We fit 4,000 rotary evaporators a year with a glass condenser, and each needs one hand-turned nut that pulls the condenser's neck onto a seal in a fixed steel flange and carries its 25 N. Below the flange's mouth, the outside is 55.8 mm across for 4 mm, a 58 x 1.5 mm thread runs from 5 to 15 mm, and a 63 mm barrel begins at 18 mm; the neck ends in a flat glass rim, 51.5 mm across and 5 mm thick, whose upper face stands 2.4 mm above the mouth when seated. A coiled spring ring, 48 mm inside with a 5 mm cord, is to press on that rim: it must open to let the rim through, close behind it, and stay in the nut when the condenser is off; expect about 1.5 N m from a wet hand.

Glass must be pulled down evenly, and the nut has to go on over a rim wider than the spring ring's bore. The inside does both.

- **Chamber:** 62 mm wide. Stretched over the 51.5 mm rim, the ring measures 61.5 mm outside, so it has room to open.
- **Cone:** above the chamber a 45° cone narrows to 52.6 mm. As the nut is tightened, it closes the ring and pushes it down on the rim.
- **Lip:** at 56.4 mm it keeps the 58 mm ring captive, yet passes the flange's 55.8 mm end.

At 1.5 N m the thread pulls with about 1.5 / (0.2 x 0.058) = 130 N, against 25 N of condenser; how the joint bears the condenser's leverage must be tested.

The nut is turned from aluminium 6061-T6, light in the hand, and anodised. It is 70 mm across and 23 mm long. Eighteen milled flutes, 1.2 mm deep, give wet fingers a grip and leave 2.8 mm of wall round the chamber.

The part in OpenSCAD (millimetres):

```openscad
// Flange nut, as it sits when tightened: z = 0 lies 12 mm below the flange's mouth, and z points up to the condenser.

$fn = 180;

FLANGE_THREAD = [58, 1.5];
NUT_OUT = [[34.5, -1], [35, -0.5], [35, 21], [34, 22]];
NUT_IN = [[FLANGE_THREAD[0] / 2, -1], [FLANGE_THREAD[0] / 2, 7.7], [29.3, 7.7], [29.3, 10.7], [28.2, 10.7], [28.2, 12.2], [31, 12.2], [31, 15.75], [26.3, 20.45],
          [26.3, 22]];  // behind a lip the garter spring has room to open; the cone shuts it

FLUTES = 18;
FLUTE_D = 12;
FLUTE_CIRCLE = NUT_OUT[1][0] + 4.8;
FLUTE_END = 6;

function reversed(points) = [for (i = [len(points) - 1:-1:0]) points[i]];

module turned(section) {
    rotate_extrude() polygon(section);
}

difference() {
    turned(concat(NUT_OUT, reversed(NUT_IN)));
    for (i = [0:FLUTES - 1])  // finger grip
        rotate([0, 0, i * 360 / FLUTES])
            translate([FLUTE_CIRCLE, 0, FLUTE_END])
                cylinder(d = FLUTE_D, h = NUT_OUT[3][1]);
}
```
